Technicians pull a 1.1 kg power module out of a server by this part, with two fingers.
- It mounts on a vertical 1 mm steel wall with two 4.8 mm holes, 46 apart, one above the other. Both can be reached from behind.
- A mains inlet starts 9 mm to one side of the holes' line.
- It may stand out 35 mm from the wall and needs at least 17 mm of finger room.
- Someone will pull 150 N while the module is still locked in.
- A 10 mm wide hook-and-loop strap has to wrap round it near the wall, to hold a cord.
- Warm exhaust air, up to 65 °C, blows past; flame rating V-0.
- We need 100,000 a year.

The pull and the warm air point to glass-filled nylon, PA6-GF30 V-0, injection moulded in one piece.

A bar 57 long and 11 wide sits on two round posts at the 46 pitch. The posts are 20.5 long, so fingers get 18.5 mm behind the bar, and the whole stands out 30. Half the bar's width is 5.5, clear of the inlet. The lower post, 9.4 across at its tip, also takes the strap.

The bar is a channel with 2 mm walls, open to the outside, its closed side under the fingers. With 150 N at mid-span the moment is 150 x 46 / 4 = 1,725 Nmm and the stress about 18 MPa.

Solid posts would sink and cool slowly, so wells run into them from the bar's hollow. The last 10 mm keeps a 3.4 pilot hole for 4.2 tapping screws from behind the wall. Draft is 1 degree outside, and the outer corners are rounded to 6.

The part in CadQuery (millimetres):

```python
"""Handle. The mould parts at z = 0; the posts point along +z, and the bar is hollow toward -z."""

import math
import cadquery as cq

HANDLE_L = 57
HANDLE_W = 11
HANDLE_DEPTH, HANDLE_R, HANDLE_WALL, DRAFT = 9.5, 6, 2, 1
POST_PITCH, POST_L, POST_D, POST_BORE = 46, 20.5, 9.4, 5.9
PILOT = 3.4
PILOT_L = 10

spread = POST_L * math.tan(math.radians(DRAFT))

# the hollow bar, drawn upward and then mirrored to -z
bar = (
    cq.Workplane("XY")
    .rect(HANDLE_W, HANDLE_L)
    .extrude(HANDLE_DEPTH, taper=DRAFT)
    .edges("|X")
    .edges(">Z")
    .fillet(HANDLE_R)
)
bar = bar.edges().filter(lambda e: e.Center().z > 0.1 and abs(e.Center().x) > 1).fillet(1.2)
pocket = (
    cq.Workplane("XY")
    .placeSketch(
        cq.Sketch().rect(HANDLE_W - 2 * HANDLE_WALL, HANDLE_L - 2 * HANDLE_WALL).vertices().fillet(1)
    )
    .extrude(HANDLE_DEPTH, taper=-DRAFT / 2)
)
bar = bar.cut(pocket).mirror("XY")

# the side on which the fingers pull
grip = cq.Workplane("XY").rect(HANDLE_W, HANDLE_L).extrude(HANDLE_WALL, taper=DRAFT)
grip = grip.edges().filter(lambda e: e.Center().z > 0.1).fillet(1.2)
handle = bar.union(grip, tol=1e-4)

post = cq.Workplane("XY").circle(POST_D / 2 + spread).extrude(POST_L, taper=DRAFT)
bore = (
    cq.Workplane("XZ")
    .polyline(
        [
            (0, 0),
            (POST_BORE / 2 + spread / 2, 0),
            (POST_BORE / 2, POST_L - PILOT_L),
            (PILOT / 2 - spread / 3, POST_L - PILOT_L),
            (PILOT / 2, POST_L),
            (0, POST_L),
        ]
    )
    .close()
    .revolve(360, (0, 0, 0), (0, 1, 0))
)
for y in (-POST_PITCH / 2, POST_PITCH / 2):
    handle = handle.union(post.translate((0, y, 0))).cut(bore.translate((0, y, 0)))

result = handle
```
